- The top of a brushless motor's rotor: it joins shaft, magnet ring and propeller. 2,400 a year.
- Heights are from the motor's mounting face.
- Shaft: hardened, 4 mm, no key or flat; it ends at 24.5 and also centres the propeller.
- Steel magnet ring: 46 outside, 44 inside, top edge at 16.5; glued.
- A bearing shim, 6 mm across, ends at 14.5 and must meet the bell. Copper windings, 38 across, reach 13.4. The bearing's fixed tube, 15 across, ends at 14.
- Propeller: hub 20 across and 4.5 thick, seated at 21, under a 1.5 mm cap, with two M3 x 12 screws 12 mm apart.
- Load: 27 N of lift and 0.6 N m, at up to 6,500 rpm.
- Cooling air must reach the windings. Outdoors, dry.

Shaft, ring and propeller have to run true to one another at 6,500 rpm, so the bell is turned, in aluminium 6061-T6 to keep the rotor light. The windows and two threads follow by milling and tapping.

The bore is 0.01 mm smaller than the shaft and grips it over 6.5 mm, from the shim to the propeller seat. A grip of 0.03 mm would be too tight for this aluminium: if it stayed elastic, the shaft would press on it with about 310 MPa and stress the bore to some 570 MPa, twice the yield strength of 276. A grip of 0.01 mm presses with about 100 MPa and stresses the bore to 190; at a friction of 0.1 it still holds some 850 N, against 27 N of lift. The tolerances of bore and shaft must keep the grip between 0.004 and 0.014 mm, which means at most some 265 MPa and at least 340 N. A spigot 2 mm deep centres the steel ring, with 0.06 mm for glue, and a shoulder sets its height. The flat underside at 14.5 clears the windings by 1.1 mm and the bearing's tube by 0.5.

Five windows between radii of 12 and 20 mm let air through. The spokes between them are 5 mm wide and thicken from about 3.5 mm outside to 4.8 inside. At a radius of 16 mm the peak torque is 0.6 / 0.016 = 38 N, or under 8 N a spoke.

The propeller seat is 19 mm across. Its M3 threads go right through, and the screws reach 6 mm into them.

The part in build123d (millimetres):

```python
"""Motor bell."""

from build123d import *

GLUE_PLAY = 0.06
PROP_HOLES = 12
SHAFT_D = 4
BEARING_TOP = 14
SHIM_T = 0.5
RING_D, RING_BORE, RING_Z, RING_H = 46, 44, 3, 13.5
BELL_Z, SEAT_Z, SEAT_D = BEARING_TOP + SHIM_T, 21, 19
BELL_WINDOWS, WINDOW_R, SPOKE_W = 5, (12, 20), 5
SHAFT_GRIP = 0.01  # press fit of the shaft in the bell; 0.03 would make the aluminium yield


def outline(points, radius=0, plane=Plane.XY):
    """A closed outline through points, with rounded corners."""
    with BuildSketch(plane) as sketch:
        with BuildLine():
            Polyline(*points, close=True)
        make_face()
        if radius:
            fillet(sketch.vertices(), radius)
    return sketch.sketch


def half_section(points):
    """The (radius, z) section of a round piece."""
    return outline(points, plane=Plane.XZ)


r, spigot, shoulder, bore = RING_D / 2, (RING_BORE - GLUE_PLAY) / 2, RING_Z + RING_H, (SHAFT_D - SHAFT_GRIP) / 2
with BuildPart() as part:
    revolve(half_section([(bore, BELL_Z), (spigot - 0.2, BELL_Z), (spigot, BELL_Z + 0.2), (spigot, shoulder), (r, shoulder), (r, shoulder + 1), (SEAT_D / 2 + 1.5, SEAT_Z - 1.5),
                          (SEAT_D / 2, SEAT_Z - 1.5), (SEAT_D / 2, SEAT_Z), (bore, SEAT_Z)]), Axis.Z)
    with BuildSketch() as windows:
        Circle(WINDOW_R[1])
        Circle(WINDOW_R[0], mode=Mode.SUBTRACT)
        with PolarLocations(r / 2, BELL_WINDOWS):
            Rectangle(r, SPOKE_W, mode=Mode.SUBTRACT)
        fillet(windows.vertices(), 2.2)
    extrude(amount=SEAT_Z, mode=Mode.SUBTRACT)
    with GridLocations(PROP_HOLES, 0, 2, 1):
        Hole(1.5)

result = part.part
```
